Shielding gas reaches the weld through this part, which surrounds the live contact tip of a MIG torch and must not touch it. It screws on an insulated M14 x 1 stub, 9 mm long, that rises from a 17 mm shoulder. Measured from that shoulder, the live gas diffuser is 10.4 mm across up to 24 mm and lets the gas out at 27.5 and 31 mm, and the 8 mm tip ends at 74 mm. The arc burns just beyond at 200 A, 60% duty, throwing spatter, and welders have to see the seam and change the part by hand. New robots take 1,200 a year, spares apart.

Heat from the arc has to travel back along the wall, so the material is copper, turned from bar. Nickel plating keeps spatter from sticking.

A straight 13 mm bore leaves 2.5 mm between nozzle and tip and 1.3 mm at the diffuser, the closest live part. The gas passes the tip through a ring of π/4×(13² − 8²) = 82 mm².

The outside is 16 mm, inside the shoulder's 17, so the wall is 1.5 mm, and 1 mm over the thread. The thread is 11 mm deep, so the nozzle seats on the shoulder and not on the stub's end. At 76 mm long it stands 2 mm past the tip and shields it. The last 5 mm taper outside to 14.4 mm for a better view of the seam.

The model, in OpenSCAD:

```openscad
// Gas nozzle. The shoulder that it seats on lies at z = 24, and z points toward the arc.

$fn = 96;
eps = 0.01;

NECK_D = 16;
NOZZLE_THREAD = 14;  // M14 x 1
NOZZLE_FROM = 24;
SEAT_END = 33;
NOZZLE_END = 100;
NOZZLE_BORE = NOZZLE_THREAD - 1;
NOZZLE_TAPPED = SEAT_END - NOZZLE_FROM + 2;

// Half section (radius, z)
NOZZLE = [
    [NOZZLE_BORE / 2, NOZZLE_FROM],
    [NECK_D / 2, NOZZLE_FROM],
    [NECK_D / 2, NOZZLE_END - 5],
    [NOZZLE_BORE / 2 + 0.7, NOZZLE_END],
    [NOZZLE_BORE / 2, NOZZLE_END]
];

module rod(d, z0, z1) {
    translate([0, 0, z0])
        cylinder(d = d, h = z1 - z0);
}

module nozzle() {
    difference() {
        rotate_extrude()
            polygon(NOZZLE);
        rod(NOZZLE_THREAD, NOZZLE_FROM - eps, NOZZLE_FROM + NOZZLE_TAPPED);
    }
}

nozzle();
```
